Two cables leave a servo motor through one slot in an aluminium wall. This part seals them against water jets and oil. Datum: the wall's inner face, midway between the cables.

- Cables: 7 mm and 6 mm across, 11.5 mm apart, square to the wall.
- Slot: round-ended, 11.5 mm between its end centres, 9.8 mm wide at the inner face and 9.4 mm at the outer one. The wall is 6 mm thick.
- Inside, a cable clamp lies 1.25 mm above the wall, and a cover leaves 6.8 mm round each cable's axis. The clamp's post, 14 mm wide, stands on the wall along one long side of the slot, 6.3 mm from its middle line.
- Outside, the motor's body runs along one long side of the slot, 5.85 mm from its middle line.
- Nothing may push the seal out of the slot, in either direction.
- -20 C in storage. In use, 90 C in the air inside and up to 100 C in the wall. Yearly need: 30,000.

One plug for both cables needs only one slot to seal. Oil and 100 C call for FKM, pressed in a mould.

The body follows the slot's 2 degree taper but is 0.25 mm larger all round, so it seals over the full 6 mm of wall. The cable holes are 6.5 and 5.5 mm, which also gives 0.25 mm of squeeze a side. Between them are 5.5 mm of rubber.

A flange inside, 12 mm wide and 1.5 mm thick, stops the plug from being drawn out. The clamp leaves it only 1.25 mm and so presses it onto the wall. As moulded, its edge is 0.3 mm from the clamp's post. The cables and the clamp's squeeze spread it by about as much, so it may touch the post, which does no harm: on its other sides the rubber has room to give.

Outside, a lip 11.4 mm wide overhangs the slot by 1 mm a side and stops the plug from being pushed in. As moulded it clears the motor's body by 0.15 mm. The 7 mm cable swells it by about as much, so there it may touch the body lightly, which soft rubber can bear. From there a nose tapers over 6 mm at 12 degrees. It leads the plug through the slot and supports the cables where they bend.

The model, in CadQuery:

```python
"""Cable grommet. Seals both cables in the wall's slot, between a flange inside and a lip outside; z = 0 is the underside of the flange."""

import cadquery as cq

CORE_DRAFT = 2
SHIELD_T = 4.5
DECK_H = 1.5
DECK = SHIELD_T + DECK_H
CABLE_PITCH = 11.5
OUTLET_R = 4.9
POWER_CABLE_D = 7
ENCODER_CABLE_D = 6
CABLE_SEATS = [(CABLE_PITCH / 2, POWER_CABLE_D), (-CABLE_PITCH / 2, ENCODER_CABLE_D)]
BUSH_FLANGE_R, BUSH_FLANGE_T, BUSH_SQUEEZE, BUSH_LIP_R, BUSH_NOSE, BUSH_TAPER = 6, 1.5, 0.25, 5.7, 6, 12

bush = (
    cq.Workplane("XY")
    .slot2D(CABLE_PITCH + 2 * BUSH_FLANGE_R, 2 * BUSH_FLANGE_R, 90)
    .extrude(BUSH_FLANGE_T)
)
core = (
    cq.Workplane("YX")
    .slot2D(CABLE_PITCH + 2 * (OUTLET_R + BUSH_SQUEEZE), 2 * (OUTLET_R + BUSH_SQUEEZE))
    .extrude(DECK, taper=CORE_DRAFT)
)
nose = (
    cq.Workplane("YX")
    .workplane(offset=DECK)
    .slot2D(CABLE_PITCH + 2 * BUSH_LIP_R, 2 * BUSH_LIP_R)
    .extrude(BUSH_NOSE, taper=BUSH_TAPER)
)
bush = bush.union(core).union(nose)

bush = bush.copyWorkplane(cq.Workplane("XY", origin=(0, 0, BUSH_FLANGE_T)))
for y, diameter in CABLE_SEATS:
    bush = bush.pushPoints([(0, y)]).hole(diameter - 2 * BUSH_SQUEEZE)

result = bush
```
